A gloved hand turns this part to lock or free a drone's folding arm, and it must never come off and get lost. Along the arm from the fold axis, the body's fork has a tapered outside, 26 mm at 6 mm and 24.2 mm at its end at 16 mm; the arm is 23.8 mm round up to 27 mm, then has an M28 × 1.5 outside thread up to 43 mm and, in a plain 27.8 mm land that runs on to 49.5 mm, an O-ring, 29 mm over its outside, between 45 and 48 mm. Locked, the part must hold fork and arm in line against 6.5 N m of bending, without play; freed, it must clear the fork's end completely. Vibration, rain and -20 to 45 °C are normal.

Play is the enemy of a locked arm, so the sleeve has the fork's own taper in its mouth and is screwed onto it until it wedges. PA6-GF30 is stiff, needs no paint and won't gall on aluminium. Body and grip are moulded; the thread is cut on a lathe.

The taper begins 6 mm from the axis and the fork ends at 16 mm, so the sleeve must move back more than 10 mm. It moves 11 mm, a little over seven turns. There its inner lip, 24.2 mm wide, meets the start of the arm's 28 mm thread and stops, which keeps it captive.

To get that far, its own thread must be short. One that ends at 34 mm reaches the end of the arm's thread after 9 mm of travel, where its 26.4 mm crests jam against the 27.8 mm land; the mouth then still covers the fork's last 1 mm. So the thread ends at 31.5 mm, with the 28.4 mm bore from there on. After 11 mm it stands at 42.5 mm, 0.5 mm short of the end of the arm's thread.

Locked, 4.5 mm of thread, or three turns, is engaged. Beyond the thread a 28.4 mm bore runs over the O-ring and squeezes it by 0.3 mm a side, in both positions, so vibration can't turn the sleeve. The thinnest wall is 1.8 mm; 6.5 N m there gives about 5 MPa. Twelve ribs help a gloved hand.

The model, in build123d:

```python
"""Lock sleeve."""

import math
from build123d import *

def sin(degrees):
    return math.sin(math.radians(degrees))


def cos(degrees):
    return math.cos(math.radians(degrees))


def tan(degrees):
    return math.tan(math.radians(degrees))


def circle_of(radius, count, first=0):
    return [(radius * cos(first + 360 * k / count), radius * sin(first + 360 * k / count)) for k in range(count)]


def corners_of(x, y):
    return [(x, y), (-x, y), (-x, -y), (x, -y)]


DRAFT = 1
FORK_D = 26
FORK_REACH = 16
CONE_FROM, CONE_D = 6, 24.2  # the cone that the sleeve wedges on
LOCK_THREAD = 28
SLEEVE_D, SLEEVE_END, SLEEVE_RELIEF, SLEEVE_RIBS = 33, 50, 20, 12
SLEEVE_THREAD_TO, SLEEVE_BORE = 31.5, LOCK_THREAD + 0.4  # the thread stays clear of the arm's land when the sleeve is moved back


def level(z, x=0, y=0, up=1):
    return Plane((x, y, z), (1, 0, 0), (0, 0, up))


def outline(points, radius=0, on=Plane.XY):
    anticlockwise = sum(a[0] * b[1] - a[1] * b[0] for a, b in zip(points, [*points[1:], points[0]])) > 0
    with BuildSketch(on) as sketch:
        Polygon(*(points if anticlockwise else points[::-1]), align=None)
        if radius:
            fillet(sketch.vertices(), radius)
    return sketch.sketch


def pad(length, width, radius=0, on=Plane.XY):
    return outline(corners_of(length / 2, width / 2), radius, on)


def turned(profile, on=Plane.XY, mode=Mode.ADD):
    """Revolves a profile of diameters and heights about a plane's normal."""
    section = outline([(d / 2, z) for d, z in profile], on=Plane(on.origin, on.x_dir, -on.y_dir))
    return revolve(section, Axis(on.origin, on.z_dir), mode=mode)


def post(d, height, on=Plane.XY, draft=0, mode=Mode.ADD):
    """A round boss or hole that narrows by its draft."""
    return turned([(0, 0), (d, 0), (d - 2 * height * tan(draft), height), (0, height)], on, mode)


cast = False

with BuildPart() as sleeve:
    turned([(FORK_D, CONE_FROM), (SLEEVE_D - 3.4, CONE_FROM), (SLEEVE_D - 1, FORK_REACH), (SLEEVE_D, SLEEVE_END), (0, SLEEVE_END), (0, FORK_REACH), (CONE_D, FORK_REACH)])
    for k, (x, y) in enumerate(circle_of(SLEEVE_D / 2 - 0.6, SLEEVE_RIBS)):
        extrude(pad(3.6, 4, 0.8, Plane((x, y, SLEEVE_END), (x, y, 0), (0, 0, -1))), SLEEVE_END - FORK_REACH - 1, taper=DRAFT)
    if cast:
        post(LOCK_THREAD - 2.2, SLEEVE_END - FORK_REACH, level(SLEEVE_END, up=-1), 0.6, Mode.SUBTRACT)
    else:
        turned([(0, FORK_REACH), (SLEEVE_BORE, FORK_REACH), (SLEEVE_BORE, SLEEVE_RELIEF), (LOCK_THREAD, SLEEVE_RELIEF), (LOCK_THREAD, SLEEVE_THREAD_TO),
                (SLEEVE_BORE, SLEEVE_THREAD_TO), (SLEEVE_BORE, SLEEVE_END - 1.5), (SLEEVE_BORE + 1, SLEEVE_END), (0, SLEEVE_END)], mode=Mode.SUBTRACT)

result = sleeve.part
```
